Needed: the seal between a round encoder receptacle and the cast cover of a servo motor.
- Datum: the receptacle's axis. Its flange is 22.6 mm square with 2 mm corner radii.
- Below the flange, a body 11 mm across goes down into the cover with seven soldered wires.
- Four M2.5 screws at x and y of ±8.8 mm, each in a brass sleeve 3.5 mm across; the sleeves set the joint's height to 0.8 mm.
- The cover's opening ends 2 mm inside the flange's sides and 2 mm short of each sleeve's hole.
- Water: IP67 with the cable on. Heat: a motor without a fan.
- Yearly need: 20,000.

The sleeves fix the gap, so the sheet's thickness sets the squeeze: 1.2 mm of closed-cell silicone sponge pressed to 0.8 mm, a third. Silicone keeps its spring in the heat.

The gasket fills the flange's square, because the land on the cover is only 2 mm wide and none of it can be spared. Its 14 mm bore clears the receptacle's body by 1.5 mm, so the wired receptacle drops through without catching.

At the corners, holes would leave thin slivers of sponge outside the sleeves. Diagonal notches, 3.6 mm wide, open to the corners instead, and the sealing line runs unbroken inside them. It is flat and soft, so it is cut on a steel-rule die.

The model, in build123d:

```python
"""Signal gasket."""

from math import sqrt
from build123d import *

SIGNAL_FLANGE = 22.6
SIGNAL_SCREW = 8.8
SIGNAL_GASKET_BORE = 14
GASKET_T = 1.2
SLEEVE, SLEEVE_PLAY = {2.5: (2.7, 3.5), 3: (3.2, 4.2)}, 0.1  # tinned brass sleeves carry the screws' load past flange and gasket


def quartered(x, y):
    """A point and its three copies, a quarter turn apart."""
    return [(x, y), (-y, x), (-x, -y), (y, -x)]


SIGNAL_EYES = quartered(SIGNAL_SCREW, SIGNAL_SCREW)


def eye(m):
    """The width of a hole or notch for a screw's sleeve."""
    return SLEEVE[m][1] + SLEEVE_PLAY


def square_gasket_outline(side, bore, screws):
    with BuildSketch() as sketch:
        RectangleRounded(side, side, 2)
        Circle(bore / 2, mode=Mode.SUBTRACT)
        for x, y in screws:
            with Locations((1.5 * x, 1.5 * y)):
                SlotCenterToCenter(sqrt(2) * abs(x), eye(2.5), rotation=45 if x * y > 0 else -45, mode=Mode.SUBTRACT)
    return sketch.sketch


def signal_gasket_outline():
    return square_gasket_outline(SIGNAL_FLANGE, SIGNAL_GASKET_BORE, SIGNAL_EYES)


sketch = signal_gasket_outline()
thickness = GASKET_T

with BuildPart() as plate:
    extrude(sketch, amount=thickness, dir=(0, 0, 1))

result = plate.part
```
